Top deck of a seabed float, under its shell. x, y in mm from the centre; nose toward -y.
- Lifting hoop: feet at (±125, 157), each with M8 bolts 28 mm fore and aft and a 10 mm flood hole. The same bolts hold a steel plate, 84 x 36 x 6 mm, on the underside below each foot. Pull 4,500 N, 14° off vertical, 298 mm up.
- Posts below, in 11.9 mm bushes: (±150, ±108), (±320, ±70), (0, ±335).
- Four 330 mm glass spheres at (±180, ±285), centres 145 mm below the underside, on rubber rings 150 x 7.
- M10: (0, 0), (0, 380), (±280, ±240), and radius 105 at 30°, 150°, 270°. M8: (±50, 0).
- Transducer at (0, 60): three M6 on radius 30 from 90°, six M5 on radius 53 from 0°.
- M6: (±50, -430), (94, 157).
- 22 mm plugs pass at (0, 60), (0, -392), (40, 157).
- Shell: 758 x 1,028 mm inside; its nose recess, 145 mm wide, reaches back to y = -456. A block 100 mm wide stands in it, beside this deck, and reaches back to y = -440.
- 6,000 m; 30 a year.

Most of the deck gear bolts to this plate, so its layout is mostly a hole pattern, and a router cuts that from sheet without tooling. HDPE, 20 mm thick, adds no weight in water.

The crane's pull is the case to design for. It comes in at the hoop's feet, and two of the posts stand only 55 mm from them, so the load has a short way to go through plastic. Steel plates of 84 x 36 mm on the underside, one below each foot, spread the vertical 4,365 N to about 0.9 MPa; the lean adds some 5 MPa at their ends.

The outline is 748 x 1,018 mm, 5 mm inside the shell all round. A notch 200 mm wide in the front edge goes back to y = -440 and makes room for the nose recess and its block. On the underside each sphere has a 164 mm seat, 6 mm deep, round a 142 mm hole, which keeps the glass off the plastic. Plug holes are 24 mm.

CAD program (build123d, mm):

```python
"""Orange top plate."""

import math
from build123d import *

TROUGH_Y = 157
O_SONAR_Y = 60
EYE_Y = 380
O_HOOP_Y = TROUGH_Y
O_HOOP_SPAN = 250
Y_HOOP_Y = -78
Y_HOOP_SPAN = 184
FOOT_HOLES = 56
FLOOD_HOLE = 10
O_FOOT_TURN = 90
Y_FOOT_TURN = 50
SONAR_BOLTS = 30
GUARD_CIRCLE = 53
O_DECK_SOCKET = (94, TROUGH_Y)
BLOCK_BACK = -440
BAR_WIDTH = 20
BAR_BOLTS = 100
PLATE_THICK = 20
SINK_DEPTH = 10
O_TOP = (748, 1018, 266)
TOP_NOTCH_WIDTH = 200
BUSH_HOLE = 12
FOAM_POST = (320, 70)
O_INNER_POST = (150, 108)
O_END_POST_Y = 335
O_DECK_POST = (280, 240)
O_SPHERE = (180, 285)
CUSHION_SEAT_D = 164
CUSHION_SEAT = 6
SEAT_HOLE_D = 142
PRESS_SEAT_D = 17
O_AERIAL_HOLE = (0, -392)
O_DECK_LEAD_HOLE = (40, 157)
PLUG_HOLE = 24  # passes a moulded plug
SPHERE_D = 330
LINK_SPAN = 100
DOCK_CIRCLE = 105
DOCK_FIRST = 30
CLEAR = {1.6: 1.8, 2: 2.4, 3: 3.4, 4: 4.5, 5: 5.5, 6: 6.6, 8: 9, 10: 11}
SINK_D = {6: 20, 8: 24}  # room for a socket over a flange bolt
UP = (Align.CENTER, Align.CENTER, Align.MIN)


def polar(radius, angle):
    return radius * math.cos(math.radians(angle)), radius * math.sin(math.radians(angle))


def quad(x, y):
    return [(x, y), (-x, y), (-x, -y), (x, -y)]


def ring(radius, count, first=0, y=0):
    return [(a, b + y) for a, b in (polar(radius, first + 360 * k / count) for k in range(count))]


def across(span, y=0):
    return [(span / 2, y), (-span / 2, y)]


def lifted(points, z):
    return [(x, y, z) for x, y in points]


O_POSTS = quad(*O_INNER_POST) + quad(*FOAM_POST) + [(0, O_END_POST_Y), (0, -O_END_POST_Y)]
DOCKS = ring(DOCK_CIRCLE, 3, DOCK_FIRST)
O_DECK_POSTS = [(0, EYE_Y)] + quad(*O_DECK_POST)
O_FEET = [Location((x, y, 0), O_FOOT_TURN) for x, y in across(O_HOOP_SPAN, O_HOOP_Y)]
Y_FEET = [Location((x, y, 0), math.copysign(Y_FOOT_TURN, x)) for x, y in across(Y_HOOP_SPAN, Y_HOOP_Y)]
O_FOOT_BOLTS, Y_FOOT_BOLTS = ([tuple((foot * Pos(hole)).position)[:2] for foot in feet for hole in across(FOOT_HOLES)] for feet in (O_FEET, Y_FEET))
O_GUARD_POSTS = ring(GUARD_CIRCLE, 6, 0, O_SONAR_Y)
O_SONAR_BOLTS = ring(SONAR_BOLTS, 3, 90, O_SONAR_Y)
O_WHIP = (0, BLOCK_BACK + BAR_WIDTH / 2)
O_BAR_BOLTS = across(BAR_BOLTS, O_WHIP[1])


def frame_plate(outline, thick, holes, seats=(), seat_side=1, sunk=(), pockets=(), bowl=None):
    """An HDPE plate. holes lists (diameter, places), and seats take the spheres' cushions on one side.
    Underneath, sunk lists (bolt, hole, places) and pockets (depth, places). bowl is the height of a sphere that lies in it."""
    with BuildPart() as plate:
        with BuildSketch():
            add(outline)
            for d, points in [*holes, (SEAT_HOLE_D, seats), *((d, points) for _, d, points in sunk)]:
                if points:
                    with Locations(points):
                        Circle(d / 2, mode=Mode.SUBTRACT)
        extrude(amount=thick)
        for d, depth, points in [*((SINK_D[m], SINK_DEPTH, points) for m, _, points in sunk), *((PRESS_SEAT_D, *pocket) for pocket in pockets)]:
            with Locations(points):
                Cylinder(d / 2, depth, align=UP, mode=Mode.SUBTRACT)
        if seats:
            with Locations(lifted(seats, thick if seat_side > 0 else 0)):
                Cylinder(CUSHION_SEAT_D / 2, 2 * CUSHION_SEAT, mode=Mode.SUBTRACT)
        if bowl:
            with Locations((0, 0, bowl)):
                Sphere(SPHERE_D / 2, mode=Mode.SUBTRACT)
    return plate.part


def orange_top():
    with BuildSketch() as plan:
        RectangleRounded(*O_TOP)
        with Locations((0, BLOCK_BACK)):
            RectangleRounded(TOP_NOTCH_WIDTH, TOP_NOTCH_WIDTH, 12, align=(Align.CENTER, Align.MAX), mode=Mode.SUBTRACT)
    return dict(outline=plan.sketch, thick=PLATE_THICK, seats=quad(*O_SPHERE), seat_side=-1,
                holes=[(BUSH_HOLE, O_POSTS), (FLOOD_HOLE, across(O_HOOP_SPAN, O_HOOP_Y)), (CLEAR[10], O_DECK_POSTS + DOCKS + [(0, 0)]), (CLEAR[8], O_FOOT_BOLTS + across(LINK_SPAN)),
                       (CLEAR[6], O_SONAR_BOLTS + O_BAR_BOLTS + [O_DECK_SOCKET]), (CLEAR[5], O_GUARD_POSTS), (PLUG_HOLE, [(0, O_SONAR_Y), O_AERIAL_HOLE, O_DECK_LEAD_HOLE])])


result = frame_plate(**orange_top())
```
